- Upper half of a round cover over the welded joint in a balance bike's frame, where a child's calves brush past.
- Datum: the joint's centre. The lower half, 86 mm across, meets this one in the level plane through it.
- Main tube: 38 mm, level, running forward; its open rear end is 24 mm behind the datum.
- Seat tube: 25.4 mm, rising from the datum and leaning back 18°. This part comes down over it.
- Stays: 19 mm, in the level plane. They run 51.5 mm to each side until 31 mm behind the datum, then bend inward 55° on a 38 mm radius.
- Two 3.5 x 13 tapping screws come up through the lower half, 26 mm to each side and 17 mm behind the datum, and end 10 mm above it.
- Knocks, sun and rain. 60,000 a year.

This is a shell that carries no frame load, so it is injection moulded in black PP with a 2.5 mm wall. PP takes knocks and holds tapping screws.

The dome has a 43 mm radius to match the lower half. Inside, 40.5 mm clears the main tube's tail, whose farthest corner is 31 mm from the datum.

Everything opens along the mould's upward draw. The main tube and stays lie in half-round notches in the rim, with 0.1 mm of room round the main tube and 0.8 mm round the bent stays. The seat tube leans, but its hole is a straight cone of about 27 mm, set 12.5 mm back, where the leaning tube passes through the wall. No slide is needed.

Two bosses, about 7 mm across, stand in the free space between main tube and stays. Their pilots taper from 2.9 mm at the mouth and go deeper than the screws reach.

The part in OpenSCAD (millimetres):

```openscad
// Upper ball cover.

$fn = 96;

WHEELBASE = 568;
BALL_Y = 345;
RAKE = 18;  // of the seat tube from upright
MAIN_D = 38;
STAY_D = 19;
STAY_BEND = [192, 38, 55];
FLAT_X = 42;
WALL = 2.5;
BALL_R = 43;
BALL_SCREWS = [[-26, 17], [26, 17]];
BALL_HOLE_R = 13;
BALL_PILOT = 2.7;

eps = 0.01;

// The room that a tube with one bend between two straights takes, from start along -y and then toward -x.
module bent(start, first, radius, angle, last, d) {
    translate([start[0] - radius, start[1] - first, 0]) {
        translate([radius, -eps, 0])
            rotate([-90, 0, 0])
                cylinder(h = first + eps, d = d);
        rotate([0, 0, -angle]) {
            rotate_extrude(angle = angle, $fn = 192)
                translate([radius, 0])
                    circle(d = d, $fn = 96);
            translate([radius, eps, 0])
                rotate([90, 0, 0])
                    cylinder(h = last + eps, d = d);
        }
    }
}

module stay() {
    bent([FLAT_X + STAY_D / 2, WHEELBASE - BALL_Y],
         STAY_BEND[0], STAY_BEND[1], STAY_BEND[2], 8, STAY_D + 1.6);
}

// What the main tube and the stays take of the ball, about its centre.
module frame_room() {
    rotate([90, 0, 0])
        cylinder(h = 2 * BALL_R, r = MAIN_D / 2 + 0.1);
    stay();
    mirror([1, 0, 0]) stay();
}

module screw_cones(r1, r2, height) {
    for (p = BALL_SCREWS)
        translate(p)
            cylinder(h = height, r1 = r1, r2 = r2);
}

module half_shell() {
    rotate_extrude($fn = 192)
        intersection() {
            difference() {
                circle(r = BALL_R);
                circle(r = BALL_R - WALL);
            }
            square(BALL_R + 1);
        }
}

module ball_half(boss_r) {
    difference() {
        union() {
            half_shell();
            intersection() {
                sphere(r = BALL_R - 1);
                screw_cones(boss_r, boss_r + 0.5, BALL_R);
            }
        }
        frame_room();
    }
}

// for the seat tube
module seat_tube() {
    translate([0, (BALL_R - WALL) * sin(RAKE), BALL_R / 2])
        cylinder(h = BALL_R / 2 + eps, r1 = BALL_HOLE_R, r2 = BALL_HOLE_R + 0.8);
}

difference() {
    ball_half(3.4);
    translate([0, 0, -eps])
        screw_cones(BALL_PILOT / 2 + 0.1, BALL_PILOT / 2 - 0.15, 0.6 * BALL_R + eps);
    seat_tube();
}
```
